This piece closes the belt housing of an electric actuator and carries its rear pin eye. Measured from the rod axis on the joint face, the housing is 60 mm wide and reaches 34.5 mm down and 110.5 mm up. It has M5 threads 14 mm deep at 7 mm each side, 29.5 mm below and 105.5 mm above the axis. Two 4 mm dowels stand 8 mm out of it, 15 mm to the left, seen from the rear, at the same two heights. The eye sits on the axis with 25 mm of M12 thread and a jam nut, and brings 650 N both ways, 980 N at peak and 2.2 kN in a stall. Only the eye may stand out at the rear, and mass should be low. 400 are needed a year.

The eye decides the thickness: 25 mm of aluminium takes its whole thread. The piece is milled from 6061 and black anodised, since 400 a year would not repay a casting die.

Above the eye, a pocket 50 mm wide and 17 mm deep saves about 0.18 kg. It leaves 5 mm side walls and an 8 mm floor. When the eye pulls with 980 N, the upper screws take 980 x 29.5/135 = 214 N. That bends the pocketed section by 214 x 85.5 = 18 N m, about 12 MPa, and 28 MPa in a stall.

Notches 6.5 mm deep sink the M5 heads and open to the edge. The dowel near the eye has a round 4.05 mm hole. The far one has a slot 6 mm long that runs up the cover, in line with the round hole, so this dowel only keeps the cover from turning, and the distance between the dowels need not be exact.

The model, in FreeCAD:

```python
"""Rear cover. The origin is on the rod axis at the rear face; y points up, and z runs forward to the joint face at COVER_T."""

import math
import FreeCAD as App
import Part
from FreeCAD import Vector

WIDTH, HEIGHT = 60, 145
ROD_Z = 34.5
COVER_T = 25
HOUSING_BEVEL = 2
SMALL_EDGE = 0.3
CLEAR = {3: 3.4, 4: 4.5, 5: 5.5, 6: 6.6}
COUNTERBORE_D, HEAD_RECESS = 10.5, 6.5
BELT_PITCH, BELT_TEETH, MOTOR_TEETH, SCREW_TEETH = 5, 55, 22, 28
MOTOR_PITCH_R, SCREW_PITCH_R = (BELT_PITCH * teeth / (2 * math.pi) for teeth in (MOTOR_TEETH, SCREW_TEETH))
STRANDS = BELT_PITCH * (BELT_TEETH - (MOTOR_TEETH + SCREW_TEETH) / 2)
CENTRES = round(STRANDS / 2 - (SCREW_PITCH_R - MOTOR_PITCH_R) ** 2 / STRANDS, 2)
POCKET_W, POCKET_TOP, POCKET_R = 50, 25.5, 9
COVER_SCREW_SPACING, COVER_SCREW_EDGE = 14, 5
DOWEL_D = 4
DOWEL_L = 16
DOWEL_OFFSET = 15
DOWEL_SLIP = 4.05
DOWEL_SLOT_L = 6
COVER_POCKET_FROM, COVER_POCKET_DEPTH = 20, 17
MIDDLE = HEIGHT / 2 - ROD_Z
EDGE_ROWS = (COVER_SCREW_EDGE - ROD_Z, HEIGHT - COVER_SCREW_EDGE - ROD_Z)
COVER_HOLES = [(side * COVER_SCREW_SPACING / 2, y) for y in EDGE_ROWS for side in (-1, 1)]
DOWEL_HOLES = [(DOWEL_OFFSET, y) for y in EDGE_ROWS]
EYE_THREAD = 12


def housing_outline():
    x, y, b = WIDTH / 2, HEIGHT / 2, HOUSING_BEVEL
    corners = [(x, b - y), (x, y - b), (x - b, y), (b - x, y), (-x, y - b), (-x, b - y), (b - x, -y), (x - b, -y)]
    points = [Vector(px, MIDDLE + py, 0) for px, py in corners]
    return Part.Face(Part.makePolygon(points + points[:1]))


def upright_slot(x, y, z, spacing, width, height):
    """Slot along y, centred on x, y, with its end centres spacing apart; it rises from z."""
    r, low, high = width / 2, y - spacing / 2, y + spacing / 2
    a, b = Vector(x + r, low, z), Vector(x + r, high, z)
    c, d = Vector(x - r, high, z), Vector(x - r, low, z)
    wire = Part.Wire([
        Part.LineSegment(a, b).toShape(),
        Part.Arc(b, Vector(x, high + r, z), c).toShape(),
        Part.LineSegment(c, d).toShape(),
        Part.Arc(d, Vector(x, low - r, z), a).toShape(),
    ])
    return Part.Face(wire).extrude(Vector(0, 0, height))


pocket_top = CENTRES + POCKET_TOP
cover = housing_outline().extrude(Vector(0, 0, COVER_T))

pocket = Part.makeBox(POCKET_W, pocket_top - COVER_POCKET_FROM, COVER_POCKET_DEPTH,
                      Vector(-POCKET_W / 2, COVER_POCKET_FROM, COVER_T - COVER_POCKET_DEPTH))
uprights = [e for e in pocket.Edges if abs(e.Vertexes[0].Z - e.Vertexes[1].Z) > 1]
cuts = [pocket.makeFillet(POCKET_R, uprights)]

# notches for the screw heads, open to the edge
for x, y in COVER_HOLES:
    cuts.append(upright_slot(x, y + math.copysign(COVER_SCREW_EDGE, y), 0,
                             2 * COVER_SCREW_EDGE, COUNTERBORE_D, HEAD_RECESS))

cuts.append(Part.makeCylinder(EYE_THREAD / 2, COVER_T))
for x, y in COVER_HOLES:
    cuts.append(Part.makeCylinder(CLEAR[5] / 2, COVER_T, Vector(x, y, 0)))

# the dowel by the eye locates the cover
for radius, depth in ((DOWEL_SLIP / 2, DOWEL_L / 2 + 1), (DOWEL_D / 2 - 0.1, DOWEL_L / 2 + 2)):
    cuts.append(Part.makeCylinder(radius, depth, Vector(*DOWEL_HOLES[0], COVER_T - depth)))
slot_depth = DOWEL_L / 2 + 1
cuts.append(upright_slot(*DOWEL_HOLES[1], COVER_T - slot_depth, DOWEL_SLOT_L - DOWEL_SLIP, DOWEL_SLIP, slot_depth))

for tool in cuts:
    cover = cover.cut(tool)
cover = cover.removeSplitter()

# mouths of the dowel hole and slot in the joint face
mouths = [e for e in cover.Edges
          if abs(e.CenterOfMass.z - COVER_T) < 1e-3 and abs(e.CenterOfMass.x - DOWEL_OFFSET) < DOWEL_SLIP]
result = cover.makeChamfer(SMALL_EDGE, mouths)
Part.show(result)
```
